A ball screw's two thrust bearings are clamped on its journal by this nut. It turns with the screw at up to 600 rpm, reverses often and must not work loose.

Taking the outer face of the last bearing as zero:
- inner ring: 10 mm bore, 13.8 mm outside; it alone may be touched
- the bearing's shield starts at 14 mm diameter, and its outer ring, which stands still, is flush with the inner one
- screw thread: M10 x 1 from 1 to 8.5 mm
- a coupling begins at 8.5 mm
- the nearest fixed part is 20 mm from the axis

Clamping force is 4 kN, set by torque with an ordinary open spanner. The face must bear square, or it bends the journal. Indoor use, lightly oiled. Make 1,200 a year.

To bear square, the nose and the M10 x 1 thread are cut in one chucking, which makes this a turned part. Free-cutting steel suits it: 4 kN on the nose's 58 mm² is about 70 MPa. It is blackened against rust.

The nose is 13.5 mm across and 1 mm high. It bears on the inner ring alone, stays inside the shield and holds the wider body off the standing outer ring.

The whole nut is 8 mm long, which leaves 0.5 to the coupling and engages about 7 mm of thread. The body is 18 mm round with two flats 16 across for the spanner. Torque for 4 kN is 0.2 × 0.01 × 4,000 = 8 N m.

Against loosening, a radial M3 hole on the round side takes a brass-tipped set screw, which grips the thread without marking it. The 4 mm of wall there holds the screw's full length.

The part in CadQuery (millimetres):

```python
"""Lock nut. Its nose, which bears on the inner ring alone, lies on z = 0."""

import cadquery as cq

EDGE = 0.4  # broken edges
M3 = 3
M10 = 10
LOCK_NUT_D = 18
LOCK_NUT_L = 8
LOCK_NUT_NOSE = 1
LOCK_NUT_NOSE_D = 13.5
LOCK_NUT_LEAD_IN = 0.2
LOCK_NUT_FLATS = 16
LOCK_SCREW_Z = (LOCK_NUT_L + LOCK_NUT_NOSE) / 2

nose = cq.Workplane("XY").circle(LOCK_NUT_NOSE_D / 2).extrude(LOCK_NUT_NOSE)
flats = cq.Workplane("XY").box(
    LOCK_NUT_D, LOCK_NUT_FLATS, LOCK_NUT_L, centered=(True, True, False)
)  # for a 16 spanner
bore = cq.Workplane("XY").circle(M10 / 2).extrude(LOCK_NUT_L)
screw_hole = (
    cq.Workplane("YZ", origin=(0, 0, LOCK_SCREW_Z)).circle(M3 / 2).extrude(LOCK_NUT_D / 2)
)

nut = (
    cq.Workplane("XY", origin=(0, 0, LOCK_NUT_NOSE))
    .circle(LOCK_NUT_D / 2)
    .extrude(LOCK_NUT_L - LOCK_NUT_NOSE)
    .edges("%CIRCLE")
    .chamfer(EDGE)
    .union(nose)
    .intersect(flats)
    .cut(bore)
    .faces("<Z or >Z")
    .edges(cq.selectors.RadiusNthSelector(0))
    .chamfer(LOCK_NUT_LEAD_IN)
    .cut(screw_hole)
)

result = nut
```
